The handwheel of a rotary table drives the table through this shaft. Lengths run outward from the table's axis.
- Wheel: bronze, 72 teeth, module 1, 20°, rim 7 mm wide, 45 mm from the shaft's axis. One turn moves one tooth, and the wheel must never drive the shaft.
- Bearing: one plain bore, 15 mm, from 21 to 98.4; its two end faces take thrust. It slides on from the outer end.
- Outside it: a thrust collar, 15 mm bore, 8 long, on a 3 × 3 × 6 key; then two M15 × 1 nuts, 5 mm each.
- Handwheel: 10 mm bore from 117.1 to 135.1, 3 × 3 × 10 key, washer and M10 nut.
- Load: 360 N along the shaft, 130 N away from the wheel, 1 Nm by hand.
- Threads cannot be ground here.
- Number: 2,000 a year.

With 72 mm on the wheel's pitch circle and 45 mm between axes, the worm's pitch diameter is 18 mm. One start gives a lead angle of 3.2°, below the friction angle, so the wheel cannot drive it.

The shaft is turned from 42CrMo4, the worm cut to size and the whole nitrided. That hardens it without warping, so no thread grinding follows. The worm is 22 mm long; a 15 mm relief behind it lets the cutter run out. Then a 20 mm collar forms the inner thrust shoulder at 21 mm.

The worm overhangs its bearing. The 130 N, and the 360 N acting 9 mm off the axis, bend the 15 mm shaft by about 0.002 mm there, so the far end needs no support. The journal is ground to 14.97 mm and stops 0.5 mm short of the thrust collar's back, so the nuts press on the collar. Both threads have reliefs, and nothing beyond the shoulder is thicker than the 15 mm bore, so everything slides on from the outer end.

The model, in CadQuery:

```python
"""Worm shaft."""

from math import pi, radians, tan
import cadquery as cq

PLAY = 0.03
GAP = 0.2  # between collars that turn past each other
EDGE = 0.5  # chamfer of turned edges
BOSS_END = 78
MODULE = 1
WORM_PITCH_D = 18
PRESSURE_ANGLE = 20
WORM_L = 22
LEAD = pi * MODULE
SLEEVE_START = 21
SHAFT_D = 15
RING_T = 8
COLLAR_L = 12
DIAL_L = 20
HANDWHEEL_HUB_L = 11.5
HANDWHEEL_RIM_L = 13
DISH_DEPTH = 8
SEAT_D = 10
SEAT_L = 18
KEY_W = 3
KEY_L = 10
KEY_DEPTH = 1.8
THRUST_L = 8
THRUST_KEY_L = 6
CRANK_ANGLE = 5
COLLAR_Z = BOSS_END + RING_T + GAP
SLEEVE_END = COLLAR_Z + COLLAR_L + GAP
HANDWHEEL_Z = SLEEVE_END + DIAL_L + GAP
HANDWHEEL_L = HANDWHEEL_HUB_L + HANDWHEEL_RIM_L
SEAT_END = HANDWHEEL_Z + HANDWHEEL_L - DISH_DEPTH
SEAT_Z = SEAT_END - SEAT_L
JOURNAL_END = SLEEVE_END + THRUST_L - EDGE
KEY_Z, THRUST_KEY_Z = SEAT_Z + 8, (SLEEVE_END + JOURNAL_END) / 2
SHAFT_KEYS = ((SEAT_D, KEY_Z, KEY_L), (SHAFT_D, THRUST_KEY_Z, THRUST_KEY_L))  # diameter, middle, length
SHAFT_END = SEAT_END + 15
WORM_COLLAR_Z, WORM_RELIEF_D = SLEEVE_START - 5, 15
NUT_RELIEF, SEAT_RELIEF = (13.4, JOURNAL_END, JOURNAL_END + 2), (7.8, SEAT_END - 2, SEAT_END + 1)  # diameter, from, to


def groove(d, start, stop):
    """The two corners (diameter, z) at the bottom of a groove."""
    return [(d, start), (d, stop)]


def worm_blank():
    """The worm shaft before its worm and keyways are cut."""
    tip, end = WORM_PITCH_D + 2 * MODULE, WORM_L / 2
    corners = [
        (0, -end), (tip - 2 * 2, -end), (tip, -end + 2), (tip, end),
        *groove(WORM_RELIEF_D, end, WORM_COLLAR_Z),
        (tip, WORM_COLLAR_Z), (tip, SLEEVE_START - EDGE), (tip - 2 * EDGE, SLEEVE_START),
        (SHAFT_D - PLAY, SLEEVE_START), (SHAFT_D - PLAY, JOURNAL_END),
        *groove(*NUT_RELIEF),
        (SHAFT_D, NUT_RELIEF[2]), (SHAFT_D, SEAT_Z - 0.7), (SHAFT_D - 2 * 0.7, SEAT_Z),
        (SEAT_D - PLAY, SEAT_Z), (SEAT_D - PLAY, SEAT_RELIEF[1]),
        *groove(*SEAT_RELIEF),
        (10, SEAT_RELIEF[2]), (10, SHAFT_END - 1), (10 - 2 * 1, SHAFT_END), (0, SHAFT_END),
    ]
    return (
        cq.Workplane("XZ")
        .polyline([(d / 2, z) for d, z in corners])
        .close()
        .revolve(360, (0, 0, 0), (0, 1, 0))
    )


slope, root, over = tan(radians(PRESSURE_ANGLE)), WORM_PITCH_D / 2 - 1.25 * MODULE, WORM_PITCH_D / 2 + 1.25 * MODULE
corners = [(r, side * (LEAD / 4 + (r - WORM_PITCH_D / 2) * slope)) for r, side in ((root, -1), (over, -1), (over, 1), (root, 1))]
helix = cq.Wire.makeHelix(LEAD, LEAD, WORM_PITCH_D / 2)
turn_of_gap = cq.Workplane("XZ").polyline(corners).close().sweep(helix, isFrenet=True, transition="transformed")

shaft = worm_blank()
for turn in range(-4, 4):
    shaft = shaft.cut(turn_of_gap.translate((0, 0, (turn - (90 - CRANK_ANGLE) / 360) * LEAD)))
for d, z, length in SHAFT_KEYS:
    keyway = cq.Workplane("YZ", origin=(d / 2 - KEY_DEPTH, 0, z)).slot2D(length, KEY_W, 90).extrude(KEY_W)
    shaft = shaft.cut(keyway)

result = shaft
```
